When a robot pitches while driving under its cart, the cart's aluminium plate can come down on the robot's top, and two strips must hold it clear of a lowered latch and, once it lies on them, of a scanner. Each strip lies lengthwise on a flat plate with M4 threads, 9.5 mm deep, at y −80, 25 and 130 mm, y being forward from the axle; the scanner ahead of it stands 4.5 mm above that face, and the cart's plate normally passes 15.4 mm above it, arriving from the front. Contact is brief and sliding, with up to a quarter of the laden cart, 314 N, on one strip. Dry indoor use, 600 a year.

The strip has to stand just higher than the scanner and let aluminium slide over it without scoring. Acetal does that dry. It is routed from 4.76 mm sheet, so the sheet's thickness sets the height: 0.3 mm above the scanner, and still 10.7 mm below the passing plate. Until the plate reaches the strips, the scanner has only its own clearance.

It is 266 mm long and 20 mm wide, with round ends. The cart arrives from the front, so the last 24 mm there fall by 3.5 mm. That slope of about 8 degrees lifts a low plate, where a square end would stop it.

The three M4 countersinks are 1 mm deeper than the heads need. The strip can lose that much before the cart's plate touches steel. An M4 x 12 screw then enters the plate by 8.2 mm.

The scanner sets a nearer limit than the screws: after 0.3 mm of wear, the cart's plate can lie on it. So both strips must be changed once either has worn to 4.5 mm thick.

The model, in CadQuery:

```python
"""Skid."""

import cadquery as cq

SKID_T = 4.76
CLEAR = {3: 3.4, 4: 4.5, 5: 5.5, 6: 6.6, 8: 9, 10: 11}
SINK = 2.24  # ISO 10642 head over its thread
SKID_W = 20
SKID_Y = (-98, 168)
SKID_SCREWS_Y = (-80, 25, 130)
SKID_WEAR = 1
SKID_RAMP = (24, 3.5)


def sunk(body, m, places, deeper=0):
    """Clearance hole with the countersink of an ISO 10642 head."""
    rim = round(SINK * m + 0.05, 1) / 2 + deeper
    return (
        body.faces(">Z")
        .workplane(origin=(0, 0, 0))
        .pushPoints(places)
        .cskHole(CLEAR[m], 2 * rim, 90)
    )


(heel, toe), (length, fall) = SKID_Y, SKID_RAMP

ramp = (
    cq.Workplane("YZ")
    .polyline([(toe - length, SKID_T), (toe, SKID_T - fall), (toe, SKID_T)])
    .close()
    .extrude(SKID_W, both=True)
)
strip = (
    cq.Workplane("XY")
    .center(0, (heel + toe) / 2)
    .slot2D(toe - heel, SKID_W, 90)
    .extrude(SKID_T)
    .cut(ramp)
)
strip = sunk(strip, 4, [(0, y) for y in SKID_SCREWS_Y], SKID_WEAR)

result = strip
```
